The fixed core of a drone's outrunner motor holds bearings and windings. Heights are from its seat.

- Sits on an 88 mm round pot with a 66 mm register, 2 mm deep, and four M4 screws from below on a 74 mm circle, from 45°.
- Two bearings, 12 × 24 × 6 mm, at heights 4 to 10 and 28 to 34, with a loose spacer between their outer rings.
- Stator: 32.06 mm bore, 20 mm high, standing at height 12. Its windings reach down to 8.5 between radii 29.5 and 38.5.
- The spinning ring's lower edge is at height 9, the spinning cap's underside at 37.
- Three 4 mm wires drop at radius 25, at -20°, -40° and -60°.
- Three M3 screws on a 31 mm circle, from 0°, hold a plate under the lower bearing.
- Thrust is 150 N upward, on the lower inner ring; peak torque 6 N m.
- 3,000 a year.

Both bearings must share one axis, so I turn their seat as a single 23.99 mm bore, in the same chucking as the spigot and mounting face. The outer rings are a light press.

Thrust pulls the lower bearing up. Its outer ring pushes the spacer, the spacer pushes the upper ring, and that meets a 1.5 mm lip left at the top of the bore. The plate's three M3 screws carry none of the lift.

The stator is glued on a 32 mm stem with a 4 mm wall. 6 N m over 20 mm of glue is only 0.19 MPa, so it needs no key. Aluminium 6061 carries the windings' heat down into the pot and is anodised against the weather.

The flange is 7 mm thick at its rim, which gives the M4 screws their thread and stays 2 mm under the spinning ring. Inside it thins to 3 mm, with three 6.5 mm holes for grommeted wires. A thicker foot, 38 mm across, takes the three M3 threads.

The part in CadQuery (millimetres):

```python
"""Motor base. z = 0 lies 1 mm under its seat, so each z is 1 mm more than the height from the seat."""

import math
import cadquery as cq

POT_D = 88
POT_RIM = 1
BASE_PCD = 74
BASE_SPIGOT = (65.8, 1.5)
BASE_TOP, BASE_RECESS_D = 8, 62
BEARING, BEARING_SEAT = (12, 24, 6), 23.99  # 6901
LOWER_BEARING_Z, UPPER_BEARING_Z = 5, 29
STEM_D, STEM_TOP, STEM_FOOT_D = 32, 36.5, 38
RETAINER_PCD = 31
RETAINER_THREAD = 5.5
RETAINER_DRILLED = 6.5
PHASE_HOLE = 6.5
PHASE_R = 25
PHASE_ANGLES = (-20, -40, -60)
STATOR_Z = 13
DRILL_POINT = 0.3


def polar(radius, degrees):
    return radius * math.cos(math.radians(degrees)), radius * math.sin(math.radians(degrees))


def spun(points):
    """A solid of revolution from (radius, height) points."""
    return cq.Workplane("XZ").polyline(points).close().revolve(360, (0, 0, 0), (0, 1, 0))


BASE_SCREWS = [polar(BASE_PCD / 2, 45 + 90 * k) for k in range(4)]
RETAINER_SCREWS = [polar(RETAINER_PCD / 2, 120 * k) for k in range(3)]
PHASE_HOLES = [polar(PHASE_R, angle) for angle in PHASE_ANGLES]

seat, stem, lip = BEARING_SEAT / 2, STEM_D / 2, UPPER_BEARING_Z + BEARING[2]
spigot, low = BASE_SPIGOT[0] / 2, POT_RIM - BASE_SPIGOT[1]
base = spun([
    (seat + 0.4, LOWER_BEARING_Z), (BASE_RECESS_D / 2, LOWER_BEARING_Z), (BASE_RECESS_D / 2, low),
    (spigot - 0.4, low), (spigot, low + 0.4), (spigot, POT_RIM),
    (POT_D / 2, POT_RIM), (POT_D / 2, BASE_TOP - 0.5), (POT_D / 2 - 0.5, BASE_TOP),
    (STEM_FOOT_D / 2, BASE_TOP), (STEM_FOOT_D / 2, STATOR_Z), (stem, STATOR_Z),
    (stem, STEM_TOP - 0.5), (stem - 0.5, STEM_TOP), (seat - 1.5, STEM_TOP),
    (seat - 1.5, lip), (seat, lip), (seat, LOWER_BEARING_Z + 0.4),
])
base = (
    base.copyWorkplane(cq.Workplane("XY", origin=(0, 0, BASE_TOP)))
    .pushPoints(BASE_SCREWS)
    .hole(4, BASE_TOP)  # M4
    .copyWorkplane(cq.Workplane("XY", origin=(0, 0, BASE_TOP)))
    .pushPoints(PHASE_HOLES)
    .hole(PHASE_HOLE, BASE_TOP)
)

retainer_hole = spun([
    (0, 0), (3 / 2, 0), (3 / 2, RETAINER_THREAD),  # M3
    (2.5 / 2, RETAINER_THREAD), (2.5 / 2, RETAINER_DRILLED), (0, RETAINER_DRILLED + 2.5 * DRILL_POINT),
])
for x, y in RETAINER_SCREWS:
    base = base.cut(retainer_hole.translate((x, y, LOWER_BEARING_Z)))

result = base
```
